- Header to be met: six 0.64 mm square pins in a row, pitch 2.54 mm, up to 0.7 mm off either way when they arrive.
- Datum: centre of the row at the plug's back; y minus toward the header, whose body starts at y -16.3.
- Holder: plates at y -3.4 and -6.4, open between z ±8.7, which stops the plug endways; back wall at x -2.5. Two sprung teeth, 1 mm wide, at x 1.2 press toward the middle with their points at z ±9.5, on tongues whose undersides lie at z ±11.4. They must centre the plug and let it move 0.5 mm.
- Contacts: 1.8 mm wide, 11.1 long, pushed in from the back; a box 4.4 to 6 mm from the contact's back end, with tabs reaching x -1.25. They must lock.
- Ground touches first, 12 V 0.7 mm later, signals 0.7 mm after that.
- V-0, -10 to 70 °C. 100,000 a year.

Locking fingers that spring over each contact call for a tough plastic, so the housing is moulded in PA6 V-0. One slide cuts the fingers free from the side.

The funnels are 2.7 by 2.2 mm. Less half a pin, they catch 1.03 mm across the row and 0.78 along it, which covers the 0.7 mm asked. They narrow to throats of 0.8 mm, which leave 0.08 mm on each side of a pin. So for pins 0.7 mm off the plug must follow by 0.62 mm. A float of 0.5 mm would take pins no more than 0.58 mm off, so the steps in the ears are set for 0.65 mm, which takes them up to 0.73 mm off. The holder must allow as much, and its designer is asked to move the back wall to x -2.65 and the opening to z ±8.85; without that, they still stop the plug after 0.5 mm. Between the plates that wall must also shrink from z ±7.5 to ±7.3: the ears reach back past its ends, with their inner faces from z ±8.0, and would strike it after little more than 0.5 mm.

All pins are equally long, so the stagger is in the cavities: the steps that stop the contacts lie at three depths, 0.7 mm apart. Behind each contact's tabs a finger drops in.

Long ears, 2.9 mm thick, leave 0.1 mm between the holder's plates, so the plug hardly rocks. Each ear has a V-notch for the sprung tooth; its slopes centre the plug both ways. A step beside the notch meets the tooth after 0.65 mm. The ears reach further to one side of the row than to the other, so the plug fits one way round only.

The part in CadQuery (millimetres):

```python
"""Plug housing. Its funnels catch the server's square header pins of 0.64 at 2.54 from 1 off in x and 0.8 in z; with this FLOAT it takes them from 0.73 off"""

import cadquery as cq

DRAFT = 0.6
PLUG_L = 15.5
PLUG_HALF = 8.2
PITCH = 2.54
FLOAT = 0.65
PLUG_BACK, PLUG_NOSE, PLUG_BODY, BODY_L = -2, 1.9, 2.4, 8.8
EAR_X, EAR_Y, EAR_TIP = -5.5, (-6.3, -3.4), 10.9
NOTCH_X = 1.2
NOTCH_Z = 9.7
NOTCH_SLOPE = 0.7
TOOTH_W = 1
FUNNEL, FUNNEL_L, THROAT, FRONT_T = (2.7, 2.2), 1.4, 0.8, 1.8
FINGER_X, FINGER_ROOT, HOOK_X, WINDOW_W = (-1.9, -1.35), -0.8, -0.75, 2.8
WAYS = [((way - 2.5) * PITCH, y) for way, y in enumerate((-2.4, -2.4, -1.7, -1, -1, -1))]
CONTACT_W = 1.8
FLOOR_X = 1.45
BOX_Y = (-6, -4.4)
TAB_L = 0.8
LEAF_W = 1.2


def pad(x0, x1, z, width, start, end, draft=0):
    """Block from x0 to x1, centred on z, that runs from y = start down to y = end, drawing in by the draft."""
    return (
        cq.Workplane("XZ", origin=((x0 + x1) / 2, start, z))
        .rect(x1 - x0, width)
        .extrude(start - end, taper=draft)
    )


wide, under, (back, face) = CONTACT_W / 2 + 0.18, LEAF_W / 2 + 0.2, FINGER_X
hook, flank = NOTCH_X - TOOTH_W / 2 - FLOAT, lambda x: (x, NOTCH_Z + NOTCH_SLOPE * abs(x - NOTCH_X))
ear = [(EAR_X, PLUG_HALF), (EAR_X, NOTCH_Z - 0.6), (PLUG_BACK, EAR_TIP), (hook, EAR_TIP), flank(hook), flank(NOTCH_X), flank(PLUG_BODY),
       (PLUG_BODY, PLUG_HALF - 0.2), (PLUG_BACK, PLUG_HALF - 0.2)]

nose = pad(-PLUG_NOSE, PLUG_NOSE, 0, 2 * PLUG_HALF, EAR_Y[1], -PLUG_L, DRAFT).faces("<Y").edges().chamfer(0.2)
front = pad(PLUG_BACK, PLUG_BODY, 0, 2 * PLUG_HALF, EAR_Y[1], -BODY_L, DRAFT)
rear = (
    cq.Workplane("ZX", origin=((PLUG_BACK + PLUG_BODY) / 2, EAR_Y[1], 0))
    .rect(2 * PLUG_HALF, PLUG_BODY - PLUG_BACK)
    .extrude(-EAR_Y[1], taper=DRAFT)
)
part = nose.union(front).union(rear)

# The ears reach far back into the holder's slot: the plug hardly rocks, and goes in one way round only
ear_pad = cq.Workplane("XZ", origin=(0, EAR_Y[1], 0)).polyline(ear).close().extrude(EAR_Y[1] - EAR_Y[0])
part = part.union(ear_pad).union(ear_pad.mirror("XY"))

for z, y in WAYS:
    # Cavity for the contact's leaves, its box, which stops at the step, and its tabs
    tip = y + BOX_Y[1] + 0.1
    part = (
        part.cut(pad(-under, under, z, 2 * wide, 0, FRONT_T - PLUG_L, DRAFT))
        .cut(pad(-under, FLOOR_X + 0.15, z, 2 * wide, 0, y + BOX_Y[0] - 0.05, DRAFT))
        .cut(pad(face, 0, z, 2 * wide, 0, FINGER_ROOT))
        .cut(pad(PLUG_BACK, HOOK_X + 0.1, z, WINDOW_W, FINGER_ROOT, tip - TAB_L - 0.4))
    )
    # A sprung finger rides over the tabs and drops behind them
    finger = (
        cq.Workplane("XY", origin=(0, 0, z - CONTACT_W / 2))
        .polyline([(back, FINGER_ROOT), (face, FINGER_ROOT), (face, tip + 1.6), (HOOK_X, tip + 0.3), (HOOK_X, tip), (back, tip)])
        .close()
        .extrude(CONTACT_W)
    )
    # Funnel for the pin
    funnel = (
        cq.Workplane("XZ", origin=(0, -PLUG_L, z))
        .rect(*FUNNEL)
        .workplane(offset=-FUNNEL_L)
        .rect(THROAT, THROAT)
        .workplane(offset=FUNNEL_L - FRONT_T)
        .rect(THROAT, THROAT)
        .loft(ruled=True)
    )
    part = part.union(finger).cut(funnel)

result = part
```
